Every wheel station on this tracked carrier has two wheels, one on each side of the track's guide horns. We need the fixed axle that joins them through the suspension arm. The same axle also serves the idlers and the front rollers. 14 per machine, 840 a year.

From the middle plane, alike on both sides:
- Arm or slider plate: inner face at 30 mm, 6 mm thick, 12.2 mm hole.
- Spacer tube, 12.2 mm bore, from 36 to 52 mm.
- Wheel bearing, 12 mm bore, from 52 to 64 mm. It is pushed on by hand, and its inner ring must be clamped.
- At the idler, a yoke 20 mm wide with a 20.3 mm bore holds the axle's middle, and the axle slides in 20.5 mm slots between the plates.

Worst load: 1,350 N on each idler wheel, acting at 58 mm and taken by the yoke. Wheels must come off with a spanner, in mud.

The idler decides the sizes. Its 12 mm end bends most at the plate: 1,350 N × 28 mm = 38 N m, or 224 MPa, ignoring any help from the spacer. Plain mild steel would have almost nothing in hand, so it is C45, which yields at about 300 MPa.

The middle is 20 mm thick, which suits yoke and slots and sees 83 MPa at the yoke's edge. Its shoulders at ±30 mm take the clamping, so one M10 lock nut a side holds plate, spacer and bearing in one stack.

The seat is 11.98 mm, a push fit. It stops at 62 mm, 2 mm inside the bearing's outer face, so the nut always pulls on the ring and never on the step. A 7.7 mm relief lets the thread run out there; beyond the bearing it carries only the nut's pull. Each end is turned and threaded on a centre, then zinc plated.

The model, in build123d:

```python
"""Wheel axle."""

from build123d import *

SLIP = 0.02  # a bearing or hub that is pushed on by hand and clamped
LEAD = 0.5  # lead-in chamfer
ARM_IN = 30
AXLE_D = 12
AXLE_BODY_D = 20
AXLE_END = 78
AXLE_STEP, AXLE_RELIEF = 62, (7.7, 2.5)  # where the M10 end begins


def outline(points, radius=0):
    with BuildSketch() as sketch:
        Polygon(*(points if sum(a[0] * b[1] - a[1] * b[0] for a, b in zip(points, points[1:] + points[:1])) > 0 else points[::-1]), align=None)
        if radius:
            fillet(sketch.vertices(), radius)
    return sketch.sketch


def turned(*points):
    """A piece revolved about z from (diameter, z) points."""
    with BuildPart() as part:
        with BuildSketch(Plane.XZ):
            add(outline([(d / 2, z) for d, z in points]))
        revolve(axis=Axis.Z)
    return part.part


shoulder = ARM_IN

seat, root, relief = AXLE_D - SLIP, AXLE_RELIEF[0], AXLE_STEP + AXLE_RELIEF[1]
half = [(AXLE_BODY_D, shoulder), (seat, shoulder), (seat, AXLE_STEP - LEAD), (seat - 2 * LEAD, AXLE_STEP), (root, AXLE_STEP), (root, relief), (10, relief), (10, AXLE_END - 1),
        (8, AXLE_END), (0, AXLE_END)]

result = turned(*[(d, -z) for d, z in half[::-1]], *half)
```
